The player's control box has four knobs on top and one circuit board inside. This is its lower part, which lies on the table.

Datum: the box's centre, on the table; y toward the cable side; mm.

- Upper shell: outline 134 x 72, corner radius 8, joint at z 8. Its four ST2.9 bosses stand at (±57.5, ±26) and end on the board.
- Board: 126 x 66 x 1.6, underside at z 6.4, with 3.2 holes at the same four places. Soldered tags stick out below it.
- Knob shafts at x −45, −15, 15 and 45, y −11. Knobs are pushed on from above, and the board must not bend.
- Power socket at x 40 and cable bush at x −38, both 9 wide, pass through the y 36 side just above the joint.
- Screws go in from below and must not scratch the table.
- Indoors; 20,000 a year.

Four screws can hold shell, board and tray at once if the board is clamped between bosses, so that is the layout. The part is a shallow ABS moulding with a 2 mm floor and sides leaning 2° for easy release.

Posts of 10 mm rise to z 6.4 under the board's holes. They are hollow from below: the screw heads sit 4.4 mm up in wells, on 2 mm floors, well clear of the table.

Corner posts alone would let the board sag as the knobs are pushed on. Three slim props stand at x −30, 0 and 30, midway between the shafts, and a fourth supports the rear edge. Between them the board has 4.4 mm above the floor for its soldered tags.

A lip 1.5 mm high runs inside the joint and centres the upper shell. It is cut away for 9.6 mm at the power socket and at the cable bush, which would otherwise sit on it.

CAD program (CadQuery, mm):

```python
"""Control tray."""

import cadquery as cq

WALL, THIN, DRAFT = 2.4, 2.0, 0.6
CLEAR = 3.2
WELL = 5.9
BOARD = 1.6
BOX_L = 134
BOX_W = 72
BOX_SEAM = 8
BOX_SCREWS = [(x, y) for y in (-26, 26) for x in (-57.5, 57.5)]
JACK_X = 40
BOX_BUSH_X = -38


def level(z):
    return cq.Workplane("XY", origin=(0, 0, z))


def box_outline(inset=0.0):
    return cq.Sketch().rect(BOX_L - 2 * inset, BOX_W - 2 * inset).vertices().fillet(8 - inset)


BOX_BOARD_Z = BOX_SEAM - BOARD
BOX_NOTCHES = [JACK_X, BOX_BUSH_X]


def make_control_tray():
    part = level(BOX_SEAM).placeSketch(box_outline()).extrude(-BOX_SEAM, taper=2)
    part = part.faces("<Z").edges().fillet(2)

    lip = level(BOX_SEAM).placeSketch(box_outline(WALL / 2 + 0.05)).extrude(1.5, taper=DRAFT)
    cavity = (
        level(BOX_SEAM + 1.5)
        .placeSketch(box_outline(WALL - 0.05))
        .extrude(THIN - BOX_SEAM - 1.5, taper=2)
    )
    notches = (
        level(BOX_SEAM)
        .pushPoints([(x, BOX_W / 2 - 2) for x in BOX_NOTCHES])
        .rect(9.6, 4)
        .extrude(2)
    )
    part = part.union(lip).cut(cavity).cut(notches)

    posts = level(1).pushPoints(BOX_SCREWS).circle(10 / 2).extrude(BOX_BOARD_Z - 1, taper=2)
    wells = level(0).pushPoints(BOX_SCREWS).circle((WELL + 0.4) / 2).extrude(BOX_BOARD_Z - THIN, taper=1)
    screw_holes = level(BOX_BOARD_Z).pushPoints(BOX_SCREWS).circle(CLEAR / 2).extrude(-THIN)
    part = part.union(posts).cut(wells).cut(screw_holes)

    # props under the board
    props = (
        level(1)
        .pushPoints([(x, -11) for x in (-30, 0, 30)] + [(0, 28)])
        .circle(3.4 / 2)
        .extrude(BOX_BOARD_Z - 1, taper=2)
    )
    return part.union(props)


result = make_control_tray()
```
